Behind each calf a massage chair has a turning knobbed roller, with padding above and below. This is the upper pad; 4,000 a year.

Take the roller's axis as the origin, x forward, z up. The knobs sweep a radius of 30 mm and should stand 7 mm proud of the padding. The calf rest's back plate lies at x = −48. The plate ends at z = 149. Between plate and padding, leads and hoses need the space up to x = 8 and z = 125; from z = 37 to 60 they keep 20 mm off the walls. Walls stand at both sides, 160.5 mm apart, and the pad can be fixed to them where they reach: the inner one, of foam, is open below z = 117 for the roller's motor, and the outer one, of steel, ends at about z = 120, above which the padding beside it stands 3 mm farther out. It should close the space at the top, and may go up to z = 180. It is slid in from above, behind padded flaps on the walls.

A thin heater, 110 × 40 mm, is stuck on its face at z = 76 and reaches 45 °C. A cloth over the roller is stuck to the lowest 16 mm of the face. A heavy guest's calf rests on it with about 80 N.

The pad has to be soft in front and leave the space behind it free, so it is an angle rather than a block. Self-skinning foam, poured into a closed mould, gives that shape with a finished surface.

The face stands at x = 23, because the knobs reach 30 and 7 mm should show. With the steel sheet behind it, it is 11 mm thick, so its back is at x = 12, 4 mm clear of the leads. The lower edge is at z = 37, 7 mm above the knobs' sweep.

At the top the pad turns back to the plate in a roof that is 11 mm thick with the sheet, at z = 144 to 155, with a large round over the front edge where the calf bends across it. The roof closes the space, but for a 3 mm slit at its outer end, and props the top of the face.

It is 160.3 mm wide, which leaves 0.1 mm a side for the adhesive tape. The face is plain, so the heater lies flat.

Foam alone would be too weak for the calf. Such foam has a modulus of about 2 MPa, so even with both sides held fast, 80 N would bow a face 160 mm wide, 118 mm high and 12 mm thick by some 80 × 160³ / (384 × 2 × 17,000) = 25 mm, and it would have 3 mm before it met the leads. So a 1.5 mm steel sheet, 152 mm wide, is stuck into a recess in the pad's back, from z = 38 up. At the top it turns back under the roof, in two folds of 45° that keep it away from the large round. Its rear edge is turned down by 10 mm and bears on the plate at z = 135 to 145, even if the pad sits a little high. At the bottom it rests against two steel posts, 12 mm square, which are welded to the plate at z = 46, with their middles 8 mm from the walls. Feet on the pad itself would catch the leads and hoses as it slides in. The posts reach to x = 11 and the sheet's rear edge to x = −47, which leaves 1 mm at each for sliding the pad in. The lower half of the sheet, with 40 N on it and 145 mm between the posts, bows by some 5 × 40 × 145³ / (384 × 210,000 × 15) = 0.5 mm, so 4 − 1 − 0.5 = 2.5 mm stay free before the leads. The sheet and the posts are pieces of their own, and are asked of the calf frame's designer. Neither is drawn yet, and the pad must not be made before they are.

CAD program (CadQuery, mm):

```python
"""Calf pad, in the chair's axes: the roller's axis lies at x = 1345, z = 375, and y = 0 is the middle of the pad's width."""

import math
import cadquery as cq

sin, cos = (lambda a, f=f: f(math.radians(a)) for f in (math.sin, math.cos))
PLATE = 3.04
TAPE = 0.1
CALF_FRONT, CALF_HALF = 1297, 211.6
CALF_BACK, CALF_FACE, ROLLER_GAP = 1356, 1368, (338, 412)  # the pads leave room for the rollers, under a cloth
CALF_PAD = [(CALF_BACK, ROLLER_GAP[1], 5), (CALF_FACE, ROLLER_GAP[1], 5), (CALF_FACE, 530, 50), (CALF_FRONT + 1, 530, 5), (CALF_FRONT + 1, 518, 5), (CALF_BACK, 518, 42)]
FIN_THICK = 23
MID_FIN_THICK = 50
SHEET_ROOM = [(CALF_BACK + 2.6, 400), (CALF_BACK + 2.6, 510.6), (CALF_BACK - 7.4, 520.6), (CALF_FRONT - 9, 520.6), (CALF_FRONT - 9, 400)]  # x, z: a steel sheet of 1.5 is stuck in here, behind the face and under the roof
SHEET_ROOM_HALF = 76.5  # the sheet is 152 wide
BLADE_AT = CALF_HALF - FIN_THICK - TAPE - PLATE  # the inner face of the outer wall, from the middle of the chair


def mix(a, b, t):
    return tuple(p + (q - p) * t for p, q in zip(a, b))


def around(items):
    return zip([items[-1], *items[:-1]], items, [*items[1:], items[0]])


def inset(corners, by):
    """The outline moved inward by a size."""
    turn = math.copysign(1, sum(b[0] * c[1] - c[0] * b[1] for _, b, c in around(corners)))
    out = []
    for a, b, c in around(corners):
        m, n = (cq.Vector(p[1] - q[1], q[0] - p[0], 0).normalized() * turn for p, q in ((a, b), (b, c)))
        step = (m + n) * (by / (1 + m.dot(n)))
        out.append((b[0] + step.x, b[1] + step.y, *b[2:]))
    return out


def flowing(corners, steps):
    """Points along the smooth closed curve that the corners guide."""
    guide = []
    for a, b, c in around(corners):
        before, after = (mix(b, p, min(b[2] / math.dist(b[:2], p[:2]), 0.46)) for p in (a, c))
        guide += [before, b, after] if b[2] else [b]
    points = []
    for k in range(len(guide) * steps):
        t, four = k % steps / steps, [guide[(k // steps + i) % len(guide)] for i in (-1, 0, 1, 2)]
        weights = ((1 - t) ** 3, 3 * t ** 3 - 6 * t * t + 4, -3 * t ** 3 + 3 * t * t + 3 * t + 1, t ** 3)
        points.append(tuple(sum(w * v for w, v in zip(weights, column)) / 6 for column in zip(*four)))
    return points


def ring(corners, level, by=0, steps=2):
    """The side outline, moved in and set at a level along y."""
    return [cq.Vector(p[0], level, p[1]) for p in flowing(inset(corners, by), steps)]


def heading(points, k):
    p = lambda i: points[(k + i) % len(points)]
    return (p(1) - p(-1)) * 0.6 - (p(2) - p(-2)) * 0.05


def closed_curve(points):
    """Three splines that meet smoothly; each runs at its own pace."""
    cuts = [len(points) * k // 3 for k in range(4)]
    ways = [heading(points, k) for k in cuts]
    return cq.Wire.assembleEdges([
        cq.Edge.makeSpline(
            [points[k % len(points)] for k in range(cuts[n], cuts[n + 1] + 1)],
            tangents=[way * (1 / (n + 1)) for way in ways[n:n + 2]],
            parameters=[(n + 1) * k for k in range(cuts[n + 1] - cuts[n] + 1)],
            scale=False,
        )
        for n in range(3)
    ])


def cushion(corners, half, edge):
    """A pad, round over the edge, with a seam at its widest line."""
    rounds = [ring(corners, half * sin(a), edge * (0.15 * a / 90 + 0.85 * (1 - cos(a)))) for a in (0, 30, 60, 90)]
    side = cq.Solid.makeLoft([closed_curve(r) for r in rounds])
    return cq.Workplane(obj=side).mirror("XZ", union=True)


CALF_PAD_HALF = (BLADE_AT - MID_FIN_THICK / 2) / 2 - TAPE

sheet_room = cq.Workplane("XZ").polyline(SHEET_ROOM).close().extrude(SHEET_ROOM_HALF, both=True)
pad = cushion(CALF_PAD, CALF_PAD_HALF, 2.5).cut(sheet_room)

result = pad
```
